- Two of these hang a control box under the side of a rail cart; 60 a year.
- Datum: the outer edge of the cart's side beam, measuring inboard. The beam's lower flange covers 0 to 60 mm and a long sill covers 185 to 265 mm. Their undersides lie in one plane, with open space between them.
- The box's roof is a 3 mm plate. Each hanger takes two M8 screws from below, 75 and 215 mm from the datum. The second lies under the sill, so its tip must stop short of the sill's wall.
- The box weighs about 20 kg with its switchgear and comes off for service.
- Height between frame and roof: 15 mm at most.
- The cart runs over rail joints in a dusty hall.

The hanger bridges the 125 mm opening between beam and sill and gives the box threads that can be reached from below.

A 50 x 10 flat in S235, sawn to 230 mm, is enough. It runs from 20 to 250 mm inboard, so it laps the beam's flange by 40 mm and the sill by 65 mm for welding.

The thickness follows from the screws. An M8 x 12 passes the 3 mm roof and fills 9 mm of thread, which leaves 1 mm before the sill. A thinner bar would lose thread or let the tip meet the sill.

Half of 20 kg is 100 N a hanger. Even 1 kN in the middle of the opening gives 1,000 x 125 / 4 = 31,250 Nmm over 833 mm³, or 38 MPa. Both holes are drilled and tapped through on the bar's middle line.

The part in CadQuery (millimetres):

```python
"""Box hanger. The origin is the middle of the bar, 135 mm inboard of the side beam's outer edge; X points inboard and Z up."""

import cadquery as cq

SIDES = (-1, 1)  # near and far, or open end and post end

BOX_HANGER = {"w": 50, "h": 10}
BOX_HANGER_L = 230
BOX_BOLT_Y, BOX_HANGER_OFF = 70, -10

result = (
    cq.Workplane("XY")
    .box(BOX_HANGER_L, BOX_HANGER["w"], BOX_HANGER["h"])
    .pushPoints([(s * BOX_BOLT_Y - BOX_HANGER_OFF, 0) for s in SIDES])
    .circle(8 / 2)
    .cutThruAll()
)
```
